The part sits between a servo motor's shaft and its ring magnet, carries the torque and closes the magnet's flux. It also has to bring the rotor to its specified inertia. Heights run forward from the magnet's rear face.
- Shaft: ground to 9.02 ± 0.003 mm from -3.6 mm forward and thinner behind, with a collar at 17 mm that stops the core; the core is pressed on from the rear.
- Magnet: a brittle ring, 22.2 x 17.8 x 16 mm, slid on from the front and bonded with elastic adhesive cured at 130 °C. It needs a stop at 0.
- Inertia of this piece: 1.8e-6 kg m².
- Room: a 22.8 mm bore all round, and 6 mm behind the magnet.
- Torque 0.557 N m at peak; up to 6000 rpm.
- 30,000 a year.

Flux needs soft steel, and a round part at this volume wants one that cuts fast: 11SMnPb30, turned, reamed and parted from bar in one chucking, which keeps bore and magnet seat concentric.

The bore is 9 H6. At the loosest the grip is 0.008 mm, which gives about 68 MPa and holds 0.12 × 68 × 574 mm² × 4.5 mm = 21 N m, far above the peak torque. The magnet's seat is 17.7 mm, so 0.05 mm of adhesive lies all round and takes up the steel's growth without stretching the ring.

An 18.6 mm shoulder stops the magnet. It is only 0.45 mm high and 2 mm long, to keep it from drawing flux off the ring's end. The plain sleeve and shoulder give about 1.4e-6 kg m². I add a disc of 21.8 mm, 2.6 mm thick, at the rear, because mass near the rim adds the most inertia. It brings 0.44e-6 more and clears the bore by 0.5 mm.

The part in FreeCAD (millimetres):

```python
"""Rotor core. Its rear end lies at z = 0, so the magnet's rear face, the brief's 0, is at z = 4.6.

Names that end in _Z are places counted forward from the motor's flange face. STACK is the stator's: the magnet is as long, and level with it.
"""

import FreeCAD as App
import Part
from FreeCAD import Vector

LEAD_IN = 0.3
SHEETS = 32
SHEET_T = 0.5
STACK = SHEETS * SHEET_T
STACK_Z = -16.4  # its middle
CORE_BORE = 9
MAGNET_BORE = 17.8
MAGNET_BOND = 0.05
CORE_Z = (-7.4, -29)
CORE_STOP_D, CORE_STOP_L = 18.6, 2  # a low shoulder, which stops the magnet and takes none of its flux
CORE_END_D = 21.8  # the heavy end brings this piece's inertia to 1.8e-6 kg m2, and the whole rotor's to 4.1e-6; its balancing cuts are left out
STACK_REAR_Z = STACK_Z - STACK / 2


def half_section(points):
    """The section of a round feature, as (radius, z) corners."""
    corners = [Vector(r, 0, z) for r, z in points]
    return Part.Face(Part.makePolygon(corners + corners[:1]))


CORE_L = CORE_Z[0] - CORE_Z[1]
CORE_SEAT_R, CORE_STOP = MAGNET_BORE / 2 - MAGNET_BOND, STACK_REAR_Z - CORE_Z[1]
CORE_PROFILE = [(CORE_SEAT_R - LEAD_IN, CORE_L), (CORE_SEAT_R, CORE_L - LEAD_IN), (CORE_SEAT_R, CORE_STOP), (CORE_STOP_D / 2, CORE_STOP),
                (CORE_STOP_D / 2, CORE_STOP - CORE_STOP_L), (CORE_END_D / 2, CORE_STOP - CORE_STOP_L), (CORE_END_D / 2, LEAD_IN), (CORE_END_D / 2 - LEAD_IN, 0)]

bore = CORE_BORE / 2
section = half_section([*CORE_PROFILE, (bore, 0), (bore, CORE_L - LEAD_IN), (bore + LEAD_IN, CORE_L)])
core = Part.makeSolid(section.revolve(Vector(0, 0, 0), Vector(0, 0, 1), 360))

result = core
Part.show(result)
```
